- Steers an 8.1 kg battery pack as it is lowered by hand into its bay, so that it is in line before it meets an electrical socket on the bay's floor.
- Sits on the flat end wall of the bay, 2.3 mm aluminium sheet that can be reached from behind.
- Heights from the bay's floor: socket top 21 mm, bay mouth 216 mm.
- The pack has a groove 18.8 mm wide and 10 mm deep in this end, flared to 21.8 mm at the bottom. With the pack seated, the groove's closed top is at 176 mm. The pack's end stands 0.5 mm off the wall.
- The groove at the pack's other end is 30.8 mm wide and has its own guide. A reversed pack must not enter.
- Slides dry, with dust and rain, many times a day.
- 400 a year.

Dry sliding against a plastic pack calls for acetal. The part is a flat strip, so it is laser-cut from 8 mm sheet and needs no tool.

It is 18 mm wide, which leaves 0.4 mm on each side in the groove. A reversed pack brings its narrow groove to the wide guide at the other end and stops there. The 8 mm thickness leaves 2.5 mm to the groove's bottom.

The strip is 160 mm long and its top stands at about 173 mm, just under the groove's closed end. The pack therefore finds it some 150 mm before the socket. Over the last 20 mm it narrows by 4 mm a side to a 10 mm nose with rounded corners. Against the flared groove that catches a pack almost 6 mm out of line.

Two M4 threads, 20 and 120 mm from the lower end, take screws from behind the wall, so no head stands in the groove.

The model, in CadQuery:

```python
"""Narrow guide: x runs up from its lower end, which stands 13.5 mm above the bay's floor, and z from the wall toward the pack."""

import cadquery as cq

NARROW_W = 18
GUIDE_T = 8
GUIDE_L = 160
GUIDE_SCREWS = (20, 120)
GUIDE_TAPER = 4
GUIDE_NOSE = 20

width = NARROW_W

result = (
    cq.Workplane("XY")
    .polyline([
        (0, -width / 2),
        (GUIDE_L - GUIDE_NOSE, -width / 2),
        (GUIDE_L, -width / 2 + GUIDE_TAPER),
        (GUIDE_L, width / 2 - GUIDE_TAPER),
        (GUIDE_L - GUIDE_NOSE, width / 2),
        (0, width / 2),
    ])
    .close()
    .extrude(GUIDE_T)
    .edges("|Z")
    .edges(">X")
    .fillet(2)
    .faces(">Z")
    .workplane(origin=(0, 0, GUIDE_T))
    .pushPoints([(x, 0) for x in GUIDE_SCREWS])
    .hole(4)
)
```
